Behind the calves of someone in a powered wheelchair hangs a metal plate, and this part cushions it. The plate is 292 mm wide, between two square tubes of 20 mm whose fronts are flush with its own; the part may lap onto them. Measured up from its lower edge, the heads of four screws, 5.5 mm wide and 2.4 mm high, stand on its front at 13 and 86 mm, 88 mm to each side of the middle, and a window that must stay open begins at 117 mm. A fabric cover 1 mm thick is bonded over the part, and the covered part, held by hook-and-loop tape, is pulled off the plate by hand to reach the screws. Both lower legs of a 115 kg rider may rest on it, about 140 N. It meets rain and sweat through the cover; 2,000 a year.

Flexible foam, shaped in a mould, gives rounded edges and the recesses at the back in one step; cutting from a block would leave both to handwork.

The foam is 300 × 118 mm and 30 mm thick. Two calves touch only part of it, about 75 × 100 mm each, so 140 N is some 9 kPa. A soft grade, which yields by 40% at 3 or 4 kPa, would be pressed nearly flat; one that takes 9 kPa at 40% keeps 18 mm under the calves. With its cover it ends 1 mm below the window, and it hangs 4 mm over the plate's lower edge, so that the calf does not meet that edge.

Four recesses in the back, 10 mm wide and 4 mm deep, swallow the screw heads and let the pad lie flat. They are conical, to leave the mould easily. The front edge is rounded by 8 mm and the corners by 17 mm, which also lets the stretch cover lie without folds. The sides have 2 degrees of draft.

The part in build123d (millimetres):

```python
"""Leg pad. The origin is the middle of its back, 56 mm above the plate's lower edge; y runs up, z forward to the calves.

LEG_PAD is the size with the cover. LEG_PAD_TOP and SKID_SCREWS, the heights of the pad's top and of the screws, are measured from the plate's hinge, 181 mm above that edge.
"""

import math
from build123d import *

SIDES = {1: "left", -1: "right"}
DRAFT = 1.5
CLOTH = 1  # the covers are bonded to their foam; the hems under it are not drawn
LEG_PAD = (302, 120, 31)
LEG_PAD_TOP = 65
SKID_X = 88
SKID_SCREWS = (-168, -95)


def outline(corners, inset=0.0):
    """A face through corners (x, y, radius), set in all round by inset."""
    corners = [(*c, 0)[:3] for c in corners]
    if sum(a[0] * b[1] - b[0] * a[1] for a, b in zip(corners, corners[1:] + corners[:1])) < 0:
        corners = corners[::-1]
    points, arcs = [Vector(c[0], c[1]) for c in corners], []
    for k, p in enumerate(points):
        u, v = (p - points[k - 1]).normalized(), (points[(k + 1) % len(points)] - p).normalized()
        turn = math.atan2(u.cross(v).Z, u.dot(v))
        tip = p + Vector(-u.Y - v.Y, u.X + v.X) * (inset / (1 + u.dot(v)))
        r = corners[k][2] and max(corners[k][2] - inset * math.copysign(1, turn), min(corners[k][2], 2))
        leg = r * math.tan(abs(turn) / 2)
        arcs.append((tip - u * leg, tip + (v - u).normalized() * (r / math.cos(turn / 2) - r), tip + v * leg))
    edges = []
    for (a, b, c), following in zip(arcs, arcs[1:] + arcs[:1]):
        if (a - c).length > 1e-6:
            edges.append(Edge.make_three_point_arc(a, b, c))
        if (following[0] - c).length > 1e-6:
            edges.append(Edge.make_line(c, following[0]))
    return Face(Wire(edges))


def oblong(x0, x1, y0, y1, r=0):
    return [(x0, y0, r), (x1, y0, r), (x1, y1, r), (x0, y1, r)]


def centred(w, h, r=0, at=(0, 0)):
    return oblong(at[0] - w / 2, at[0] + w / 2, at[1] - h / 2, at[1] + h / 2, r)


def drafted(corners, z0, z1, inset=0.0, draft=DRAFT, edge=0.0):
    """An outline drawn from z0 to z1, narrowing by the draft, its far edge rounded."""
    face = outline(corners, inset).moved(Pos(0, 0, z0))
    face = face if face.normal_at().Z * (z1 - z0) > 0 else -face
    solid = Solid.extrude_taper(face, (0, 0, z1 - z0), draft) if draft else Solid.extrude(face, (0, 0, z1 - z0))
    return solid.fillet(edge, solid.faces().sort_by(Axis.Z)[-1 if z1 > z0 else 0].edges()) if edge else solid


def boss(d, z0, z1, at=(0, 0), draft=0.0):
    """A round of diameter d at z0, narrowing by the draft toward z1."""
    plane, h = Plane((*at, z0), x_dir=(1, 0, 0), z_dir=(0, 0, z1 - z0)), abs(z1 - z0)
    return Solid.make_cone(d / 2, d / 2 - h * math.tan(math.radians(draft)), h, plane) if draft else Solid.make_cylinder(d / 2, h, plane)


LEG_PAD_Y, SKID_HOLES = -LEG_PAD_TOP - LEG_PAD[1] / 2, [(s * SKID_X, y) for s in SIDES for y in SKID_SCREWS]


def leg_pad_body(inset=0):
    with BuildPart() as body:
        add(drafted(centred(*LEG_PAD[:2], 18), 0, LEG_PAD[2] - inset, inset, 2, 9 - inset))
    return body.part


blank = leg_pad_body(CLOTH)
cuts = [boss(10, 0, 4, (x, y - LEG_PAD_Y), 10) for x, y in SKID_HOLES]

with BuildPart() as part:
    add(blank)
    add(cuts, mode=Mode.SUBTRACT)

result = part.part
```
